A worm on a motor shaft drives a wheel in a bed actuator, and this part must hold the motor and steady the worm's free end in line with it. Measured from the motor's face along the shaft, the motor offers a 22 mm spigot 3 mm high and two M4 holes 36 mm apart; the worm is up to 16 mm across and ends in a 6 mm journal, whose bush, 8 mm outside and 6 mm long, sits at 53 to 59 mm; the wheel, 53 mm across and 14 mm wide, meshes at 40 mm with its axis 31 mm to one side. The housing grips the part in a 4.3 mm slot against the motor's face, within 66 × 54.4 mm centred on the shaft, 66 along the line of the M4 holes and 54.4 toward the wheel, and the mesh loads it with 175 N across the shaft and 390 N along it, in grease, on 20,000 actuators a year.

If only the motor held the worm, 175 N would act on a 40 mm overhang. A bush beyond the mesh takes about 175 × 40 / 56 = 125 N of it, provided that it lines up with the motor. So one piece carries both seats: a 4 mm plate for the housing slot, and a barrel that reaches out to the bush.

Die-cast zinc suits this shape at 20,000 a year. The barrel tapers inside and outside by similar amounts, which keeps its wall near 2.6 mm and lets the core draw. One side is cut away from 8 mm above the motor's face, and the wheel enters there.

Casting alone would not align the seats. The 22 mm recess, 3.5 mm deep, and the 8 mm bush bore are left with stock and machined in line. Two 4.5 mm holes pass the M4 screws.

CAD program (build123d, mm):

```python
"""Motor bracket. The seats of the motor's spigot and of the worm's bush are cut in line."""

from math import radians, tan
from build123d import *

DRAFT = 2
RIB_DRAFT = 0.5
MOTOR_H = 54
SPIGOT_D = 22
MOTOR_HOLES = 36
PLATE_W, PLATE_T, SPIGOT_DEEP, CAGE_L, TIP_BUSH_D, TIP_BUSH_L = 62, 4, 3.5, 53, 8, 6
BASE = (Align.CENTER, Align.CENTER, Align.MIN)


def turned(*outline):
    """A body of revolution about Z from (diameter, z) corners."""
    with BuildPart() as body:
        with BuildSketch(Plane.XZ):
            Polygon(*[(d / 2, z) for d, z in outline], align=None)
        revolve(axis=Axis.Z)
    return body.part


def sleeve(bore, d, length):
    return turned((bore, 0), (d, 0), (d, length), (bore, length))


def shaft(outline, *grooves):
    """A solid round from (diameter, z) corners, with grooves (diameter, from, to)."""
    with BuildPart() as body:
        add(turned((0, outline[0][1]), *outline, (0, outline[-1][1])))
        add([Pos(Z=start) * sleeve(d, 2 * d, end - start) for d, start, end in grooves], mode=Mode.SUBTRACT)
    return body.part


def post(x, y, d, tip, root, draft=RIB_DRAFT):
    """A drafted round; its diameter holds at its tip."""
    return Pos(x, y) * turned((0, tip), (d, tip), (d + 2 * abs(root - tip) * tan(radians(draft)), root), (0, root))


def cage_room():
    return shaft([(SPIGOT_D - 0.6, 0), (SPIGOT_D - 4, CAGE_L)])


def bracket_casting():
    with BuildPart() as casting:
        with BuildSketch():
            RectangleRounded(PLATE_W, MOTOR_H, 4)
        extrude(amount=PLATE_T, taper=DRAFT)
        add(post(0, 0, SPIGOT_D + 1, CAGE_L + 2.5, PLATE_T, DRAFT))
        fillet(casting.edges().filter_by(GeomType.CIRCLE).filter_by(lambda e: e.radius > SPIGOT_D / 2), 0.8)
        with BuildSketch(Plane.YZ):  # window for the wheel
            Polygon((5, PLATE_T + 4), (SPIGOT_D, PLATE_T + 4), (SPIGOT_D, CAGE_L + 3), (3, CAGE_L + 3), align=None)
        extrude(amount=SPIGOT_D, both=True, mode=Mode.SUBTRACT)
        add(post(0, 0, TIP_BUSH_D + 5.5, CAGE_L + TIP_BUSH_L, CAGE_L, DRAFT))
        add([cage_room(), post(0, 0, TIP_BUSH_D - 1, CAGE_L, CAGE_L + TIP_BUSH_L, DRAFT),
             *[post(x, 0, 4.5, PLATE_T, 0, DRAFT) for x in (-MOTOR_HOLES / 2, MOTOR_HOLES / 2)]], mode=Mode.SUBTRACT)
    return casting.part


with BuildPart() as bracket:
    add(bracket_casting())
    Hole(TIP_BUSH_D / 2)
    Cylinder(SPIGOT_D / 2, SPIGOT_DEEP, align=BASE, mode=Mode.SUBTRACT)

result = bracket.part
```
